At each end of an overhead I-beam a trolley has to be caught. The beam is IPE 140: web 4.7 mm, flat from 14 to 126 mm above its underside. The trolley wraps the lower flange, so nothing may be fixed there.

The buffer sits under the beam, its axis 222.5 mm below the underside, and its mounting face is 120 mm in from the beam's end. It screws into a pad, 90 × 90 × 12 mm, which is welded to your part; its M12 stud is 35 mm long. The web can be drilled for M12 bolts.

A loaded robot arrives with 87 J. Treat that as 5.5 kN along the buffer's axis. The part must come off again, because robots are rolled on from the end. Damp barn, 80 a year.

Only the web is free, and the buffer hangs below the flange, so the part has to go round the beam's end. A flat hook does it, laser-cut from 10 mm S355 and galvanised. All its limbs are 80 mm wide, and 10 mm stay free to the beam's end.

The upper limb lies on the web from 20 to 100 mm up. Two M12 bolts, 86 mm apart, hold it and come out for loading.

The weakest section is at the outer bolt hole. There 5.5 kN on a lever of about 280 mm gives some 180 MPa. The buffer also stands 7 mm beside the plate's middle, which adds about 35. Steel of 355 MPa covers both.

The lower limb ends at the pad. A notch behind it, 24 mm wide and 31 deep, takes the 23 mm of stud that comes through.

The part in FreeCAD (millimetres):

```python
"""End stop. A hook that is bolted to the web, and reaches round the beam's end to the buffer under it.

It is drawn lying flat: x runs along the beam from the buffer's mounting face, with the beam's end at -120, and y runs up from the beam's underside.
"""

import FreeCAD as App
import Part
from FreeCAD import Vector
from math import sin, tan

BUFFER_STUD = 35
BUFFER_PAD_T = 12
END_STOP_T, END_STOP_W, END_STOP_IN, END_STOP_BOLTS = 10, 80, 120, ((-20, 42), (-98, 78))
TROLLEY_LOW = -235
BLOCK_T = 25
CLEAR = {3: 3.4, 4: 4.5, 5: 5.5, 6: 6.6, 8: 9, 10: 11, 12: 13.5, 16: 17.5, 20: 21}


def outline(points):
    """A face inside the points; a third number rounds that corner."""
    corners = []
    for k, point in enumerate(points):
        here, size = Vector(point[0], point[1], 0), point[2] if len(point) > 2 else 0
        if not size:
            corners.append((here, None, here))
            continue
        back, on = ((Vector(points[j % len(points)][0], points[j % len(points)][1], 0) - here).normalize() for j in (k - 1, k + 1))
        half = back.getAngle(on) / 2
        reach = size / tan(half)
        crown = here + (back + on).normalize() * (size / sin(half) - size)
        corners.append((here + back * reach, crown, here + on * reach))
    edges = []
    for (start, crown, end), following in zip(corners, corners[1:] + corners[:1]):
        if crown is not None:
            edges.append(Part.Arc(start, crown, end).toShape())
        if (following[0] - end).Length > 1e-6:
            edges.append(Part.LineSegment(end, following[0]).toShape())
    return Part.Face(Part.Wire(edges))


def holes(shape, d, places, depth=30):
    """The shape with holes that reach depth to both sides of each place."""
    return shape.cut([Part.makeCylinder(d / 2, 2 * depth, Vector(x, y, -depth)) for x, y in places])


BLOCK_Z = TROLLEY_LOW + BLOCK_T / 2

inner, half, pad, notch = -END_STOP_IN - 10, END_STOP_W / 2, -BUFFER_PAD_T, -BUFFER_STUD - 8
outer, low = inner - END_STOP_W, 20
part = outline([(0, low, 8), (0, low + END_STOP_W, 8), (outer, low + END_STOP_W, 60), (outer, BLOCK_Z - half, 60), (pad, BLOCK_Z - half), (pad, BLOCK_Z - 12), (notch, BLOCK_Z - 12, 6), (notch, BLOCK_Z + 12, 6),
                (pad, BLOCK_Z + 12), (pad, BLOCK_Z + half), (inner, BLOCK_Z + half, 25), (inner, low, 10)]).extrude(Vector(0, 0, END_STOP_T))
part = holes(part, CLEAR[12], END_STOP_BOLTS)

result = part
Part.show(result)
```
